- Middle body of an air-operated needle valve for glue. It joins the air cylinder above to the glue body below, and guides the needle between them.
- Datum: the joint with the glue body, on the needle's axis.
- Air cylinder: 26 across, M18 x 1 socket, seated at height 54 on an O-ring.
- Glue body: M14 x 1 socket below the datum. On its floor, 9.5 down, lies a 0.8 PTFE washer that must be held down; the needle's glue seal sits under it. A 2.2 hole through the socket's wall, 8.2 down at the back (+Y), drains the socket to the outside.
- Needle: 3.96 across, running in two pressed-in brass guides, 6.5 x 6, near the two ends. An O-ring, 4 x 1.5, seals the air under the upper guide.
- Holder: a square inside corner, both faces 11 from the axis. Two M5 screws enter one face by 7, at heights 15 and 29.
- Air and glue at 5 bar. Leaks must show outside and never mix.
- 240 a year.

Both threads and both guide seats must share one axis, or the needle rubs. That calls for a turned part. It is 6061-T6 bar of 26 mm, turned from both ends, then milled and anodised. The brass guides take the wear.

Four flats, 22 mm across, fit the holder's corner. The M5 threads are 8.5 deep from one flat, and a 7 mm entry keeps the screws' tips about 2 mm from the needle.

The lower nose ends 8.7 mm below the joint, so it holds the 0.8 mm washer on the floor at 9.5 mm. A 3 mm slot across the nose lets out glue that passes the seal, before it reaches the lower guide.

A 7 mm cross hole, 7 mm above the joint, opens the needle's bore to the outside. Leaked air or glue comes out there, or at the screw holes, which are drilled right through, and cannot reach the other side. The upper O-ring sits in a 2 mm recess, closed by the guide above it.

The part in CadQuery (millimetres):

```python
"""Valve yoke."""

import cadquery as cq

G14 = 13.16
CORE = {3: 2.5, 4: 3.3, 5: 4.2, 6: 5, 8: 6.8, G14: 11.8}
VALVE_D, VALVE_FLATS, STEM_H, RING_H, NECK_H, NECK_D = 26, 22, 54, 8, 9, 16
SPIGOT = 6
RELIEF = 2
CYLINDER_THREAD = 18
BODY_THREAD = 14
GUIDE_D = 6.5
GUIDE_L = 6
GLAND_L = 2
ROD_BORE = 4.5
VALVE_SCREWS, VALVE_THREAD, WEEP_Z, WEEP_D = (15, 29), 8.5, 7, 7
NOSE, NOSE_D, DRAIN_D, DRAIN_SLOT, LOWER_GUIDE_Z = 8.7, 10, 7, 3, -3.5  # glue that passes the rod seal leaves here, below the guide


def turned(profile):
    """A round body about z from corners (diameter, z)."""
    return cq.Workplane("XZ").polyline([(d / 2, z) for d, z in profile]).close().revolve(360, (0, 0, 0), (0, 1, 0))


def spigot(thread, z, way):
    """Corners of a male thread with its relief, from the shoulder at z outward."""
    return [(thread - 1.6, z), (thread - 1.6, z + way * RELIEF), (thread, z + way * RELIEF), (thread, z + way * (SPIGOT - 0.7)), (thread - 1.4, z + way * SPIGOT)]


DRAIN_ROOM = [(DRAIN_D, -NOSE), (DRAIN_D, LOWER_GUIDE_Z - 0.5), (GUIDE_D, LOWER_GUIDE_Z), (GUIDE_D, LOWER_GUIDE_Z + GUIDE_L)]
YOKE_NOSE = [(NOSE_D, -NOSE), (NOSE_D, -SPIGOT)]

ring, top = STEM_H - RING_H, STEM_H + SPIGOT
yoke = turned([(VALVE_D, 0), (VALVE_D, ring - NECK_H), (NECK_D, ring - NECK_H), (NECK_D, ring), (VALVE_D, ring), (VALVE_D, STEM_H), *spigot(CYLINDER_THREAD, STEM_H, 1),
               (GUIDE_D, top), (GUIDE_D, top - GUIDE_L - GLAND_L), (ROD_BORE, top - GUIDE_L - GLAND_L), (ROD_BORE, LOWER_GUIDE_Z + GUIDE_L), *DRAIN_ROOM[::-1],
               *YOKE_NOSE, *spigot(BODY_THREAD, 0, -1)[::-1]])

drain_slot = cq.Workplane("XY", origin=(0, 0, -NOSE)).box(DRAIN_SLOT, 2 * NOSE_D, NOSE - SPIGOT - 0.5, centered=(True, True, False))
flats = cq.Workplane("XY").rect(2 * VALVE_D, 2 * VALVE_D).rect(VALVE_FLATS, VALVE_FLATS).extrude(ring - NECK_H)
weep = cq.Workplane("XZ", origin=(0, 0, WEEP_Z)).circle(WEEP_D / 2).extrude(VALVE_D / 2, both=True)

screw_points = [(0, z) for z in VALVE_SCREWS]
screw_cores = cq.Workplane("YZ").pushPoints(screw_points).circle(CORE[5] / 2).extrude(VALVE_D / 2, both=True)
screw_clearance = cq.Workplane("YZ", origin=(VALVE_FLATS / 2, 0, 0)).pushPoints(screw_points).circle(5 / 2).extrude(-VALVE_THREAD)

result = yoke.cut(drain_slot).cut(flats).cut(weep).cut(screw_cores).cut(screw_clearance)
```
